Design the body of a machine-mounted limit switch, 20,000 a year. Datum: centre of the front sealing face, y up, z forwards.

- Machine: four M5 bolts on 75 × 85; M20 × 1.5 cable entry below, at x 0, z −25. Room 95 × 110, and 62 behind the datum.
- Cover: 85 × 95 with 20.5 mm cut off each corner; four M5 screws on 74 × 49, with a 3 mm wide gasket. It rests on 7 mm wide lands round the screws, which also earth it.
- Contact block: seats at z −43; 3 mm pegs at x ±13.5, y −3.5 and −32.1; M4 screws at (±31.3, −14.7).
- Outer terminals: centred at (±21.5, −32.1), z −33 to −31.5, corners 5.1 from centre. Keep 3 mm of air to them.
- Shaft: axis at y 23, end at z −46. It must not move back over 1 mm when its outer hub is removed. Parts on it sweep 20 mm radius.

The cover brings in 14 N·m. Provide an earth screw. IP54, −25 to +70 °C.

The many bosses and seats make this a zinc die casting, with one slide for the cable entry, then tapping and masked paint. The halves part at z −25 and draft both ways, so an 85 × 95 face grows to 86.1 × 96.1 at the parting.

The straight walls are 2.2 mm at the rim. Pockets from front and back lighten the corners round the bolt holes. The inside is hollowed to 9.6 mm radius about each outer terminal; after draft, 9.1 − 5.1 leaves 4 mm of air. The wall thins to about 1.65 mm there.

Drafted pillars carry the block. Its M4 holes are cored 3.8 × 10 mm for thread-forming screws. A cored post on the floor ends at z −46.8, so the shaft can go back only 0.8 mm. The earth boss is tapped M4 and left unpainted, and the front face must be left bare under the cover's lands too, to earth the cover. A 26 mm boss stands out about 3.5 mm at the parting to lengthen the cable thread.

The part in CadQuery (millimetres):

```python
"""Housing."""

import math
import cadquery as cq

WIDTH, HEIGHT, DEPTH, CORNER_R = 85, 95, 50, 5
CLIP = 20.5  # corners cut off the cover and the raised back
PARTING, BACK = -25, -56
FLOOR, WALL, CLIP_WALL = -53.8, 2.2, 3
RELIEF_R = 9.6  # about the two outer NO screws, whose terminals keep 4 of air to the earthed wall (IEC 60947-1)
DRAFT, WALL_DRAFT = 1.5, 0.9
MOUNT_X, MOUNT_Y, MOUNT_D = 75, 85, 5.5  # for M5 bolts
POCKET_WALL, POCKET_DEPTH = 1.6, 23
SCREW_X, SCREW_Y = 74, 49
COVER_BOSS_D = 11
M5_THREAD, M4_THREAD = 13.5, 9.6  # tapped depths
PILOT_D, PILOT_L = 3.8, 10  # cored holes in which the block's M4 screws form their thread, to DIN 7500
EARTH_AT, EARTH_TOP = (35, -5.4), -16  # unpainted; the cover is earthed through its lands
ENTRY_D, ENTRY_BOSS_D, ENTRY_Y = 20, 26, -HEIGHT / 2 - 4  # M20 x 1.5 cable entry to EN 62444
AXIS_Y = 23
SHAFT_REAR = -46
BACKSTOP_D, BACKSTOP_Z = 6.5, SHAFT_REAR - 0.8  # clear of the shaft's end while the hub is on
SET_X, BLOCK_Y, BLOCK_Z = 13.5, -17.8, -43
EAR_X = 31.3
EAR_Y = 3.1
EAR_D = 8
PEG_D = 3
POLE_X = 8
POLE_Y = 14.3
SIDES = (1, -1)
MOUNTS = [(sx * MOUNT_X / 2, sy * MOUNT_Y / 2) for sx in SIDES for sy in SIDES]
COVER_SCREWS = [(sx * SCREW_X / 2, sy * SCREW_Y / 2) for sx in SIDES for sy in SIDES]
PILLARS = [(sx * SET_X, BLOCK_Y + sy * POLE_Y) for sx in SIDES for sy in SIDES]
EARS = [(s * EAR_X, BLOCK_Y + EAR_Y) for s in SIDES]


def slope(height, draft=DRAFT):
    return abs(height) * math.tan(math.radians(draft))


def placed(solid, points):
    """Copies of a solid at the points."""
    return cq.Workplane("XY").pushPoints(points).eachpoint(lambda loc: solid.moved(loc))


def peg(d, root, tip, draft=DRAFT):
    """A drafted boss or cored hole, d across at its root."""
    return cq.Solid.makeCone(
        d / 2,
        d / 2 - slope(tip - root, draft),
        abs(tip - root),
        cq.Vector(0, 0, root),
        cq.Vector(0, 0, 1 if tip > root else -1),
    )


def drafted(outline, root, tip, draft=DRAFT):
    """Lofts an outline from root to tip, narrowing by the draft; outline(inset) draws it set in by so much."""
    ends = list(outline(slope(tip - root, draft)))
    solids = []
    for face in outline(0):
        end = min(ends, key=lambda f: (f.Center() - face.Center()).Length)
        wires = [
            face.outerWire().moved(cq.Location((0, 0, root))),
            end.outerWire().moved(cq.Location((0, 0, tip))),
        ]
        solids.append(cq.Solid.makeLoft(wires, True))
    return cq.Workplane("XY").newObject(solids)


def tapped_hole(d, pitch, top, depth):
    """Blind, drilled two pitches past the thread."""
    r = (d - pitch) / 2
    end = top - depth - 2 * pitch
    return (
        cq.Workplane("XZ")
        .polyline([
            (0, top), (d / 2, top), (d / 2, top - depth),
            (r, top - depth), (r, end), (0, end - slope(r, 20)),
        ])
        .close()
        .revolve(360, (0, 0, 0), (0, 1, 0))
        .val()
    )


def rounded(width, height, r):
    return cq.Sketch().rect(width, height).vertices().fillet(r)


def octagon(edge=0.0, clip=0.0):
    """The cover's outline, set in by so much at its straight edges and clipped corners."""
    side, top = WIDTH / 2 - edge, HEIGHT / 2 - edge
    reach = (WIDTH + HEIGHT) / 2 - CLIP - clip * math.sqrt(2)
    half = [(reach - top, -top), (side, side - reach), (side, reach - side), (reach - top, top)]
    return [*half, *[(-x, y) for x, y in half[::-1]], half[0]]


def raised_back(inset):
    return cq.Sketch().polygon(octagon(inset, inset)).vertices().fillet(1.5 - inset)


def opening(inset):
    """The way into the housing, inside the four cover screws."""
    relief_y = BLOCK_Y - POLE_Y
    relief_corners = cq.selectors.BoxSelector(
        (-WIDTH, relief_y - RELIEF_R - 1.5, -1), (WIDTH, relief_y, 1)
    )
    return (
        cq.Sketch()
        .polygon(octagon(WALL + inset, CLIP_WALL + inset))
        .push(COVER_SCREWS)
        .circle(COVER_BOSS_D / 2 + inset, mode="s")
        .reset()
        .push([(s * (SET_X + POLE_X), relief_y) for s in SIDES])
        .circle(RELIEF_R - inset)
        .reset()
        .clean()
        .vertices(relief_corners)
        .fillet(2.5 + inset)  # these corners point into the opening
        .reset()
        .vertices(-relief_corners)
        .fillet(2.5 - inset)
        .reset()
    )


def pockets(inset):
    """Two beside each mounting hole."""
    wall = POCKET_WALL + inset
    outline = (
        cq.Sketch()
        .rect(WIDTH - 2 * wall, HEIGHT - 2 * wall)
        .polygon(octagon(-inset, -inset), mode="s")
        .push(MOUNTS)
        .circle(CORNER_R + inset, mode="s")
        .reset()
    )
    for x, y in MOUNTS:
        angle = 45 if x * y > 0 else -45
        outline = outline.push([(x, y)]).rect(CLIP, POCKET_WALL + 2 * inset, angle, mode="s").reset()
    return outline.clean().vertices().fillet(0.8 - inset).reset()


def housing_room():
    return drafted(opening, 0, FLOOR, WALL_DRAFT).faces("<Z").edges().fillet(1)


def housing_casting():
    housing = drafted(raised_back, -DEPTH, BACK, 2).faces("<Z").edges().fillet(1)
    for end, draft in ((0, 0.7), (-DEPTH, 1.3)):  # the halves meet in a fine step
        grow = slope(PARTING - end, draft)
        half = drafted(
            lambda inset: rounded(
                WIDTH + 2 * (grow - inset), HEIGHT + 2 * (grow - inset), CORNER_R + grow - inset
            ),
            PARTING,
            end,
            draft,
        )
        housing = housing.union(half)
    entry_boss = (  # the installer's cable gland screws in here
        cq.Workplane("XZ", origin=(0, ENTRY_Y, PARTING))
        .circle(ENTRY_BOSS_D / 2)
        .extrude(ENTRY_Y + HEIGHT / 2 - 1)
    )
    housing = housing.union(entry_boss).cut(housing_room())

    for end, way in ((0, -1), (-DEPTH, 1)):
        housing = housing.cut(drafted(pockets, end, end + way * POCKET_DEPTH, 1.3))
        mount_hole = peg(MOUNT_D + 2 * slope(PARTING - end, 1.3), end, PARTING, 1.3)
        housing = housing.cut(placed(mount_hole, MOUNTS))

    # pillars for the contact block's pegs
    housing = housing.union(placed(peg(6.5, FLOOR, BLOCK_Z), PILLARS))
    housing = housing.cut(placed(peg(PEG_D + 0.25, BLOCK_Z, BLOCK_Z - 8, 2), PILLARS))

    # and for its screws, webbed to the bosses beside them
    web = drafted(lambda inset: cq.Sketch().slot(14 - 3, 3 - 2 * inset, 90), FLOOR, BLOCK_Z).val()
    housing = housing.union(placed(peg(EAR_D + 0.4, FLOOR, BLOCK_Z), EARS))
    housing = housing.union(placed(web, [(x + s * 1.8, y - 1.2) for s, (x, y) in zip(SIDES, EARS)]))
    housing = housing.cut(placed(peg(PILOT_D, BLOCK_Z, BLOCK_Z - PILOT_L, 1), EARS))

    # backstop: keeps the shaft from being pushed in when the hub is off to set the lever
    housing = housing.union(placed(peg(BACKSTOP_D, FLOOR, BACKSTOP_Z), [(0, AXIS_Y)]))
    housing = housing.cut(placed(peg(BACKSTOP_D / 2, BACKSTOP_Z, FLOOR, 2), [(0, AXIS_Y)]))

    earth_boss = drafted(
        lambda inset: rounded(12 - 2 * inset, 9.6 - 2 * inset, 3.5 - inset), FLOOR, EARTH_TOP, 1
    ).translate((EARTH_AT[0] + 1, EARTH_AT[1], 0))
    housing = housing.union(earth_boss)
    housing = housing.cut(placed(peg(6.5, BACK, EARTH_TOP - 14), [EARTH_AT]))

    # the bosses are cored from behind
    return housing.cut(placed(peg(7.8, BACK, -19, 1.2), COVER_SCREWS))


cable_entry = cq.Workplane("XZ", origin=(0, ENTRY_Y, PARTING)).circle(ENTRY_D / 2).extrude(-10)

result = (
    housing_casting()
    .cut(placed(tapped_hole(5, 0.8, 0, M5_THREAD), COVER_SCREWS))
    .cut(placed(tapped_hole(4, 0.7, EARTH_TOP, M4_THREAD), [EARTH_AT]))
    .cut(cable_entry)
)
```
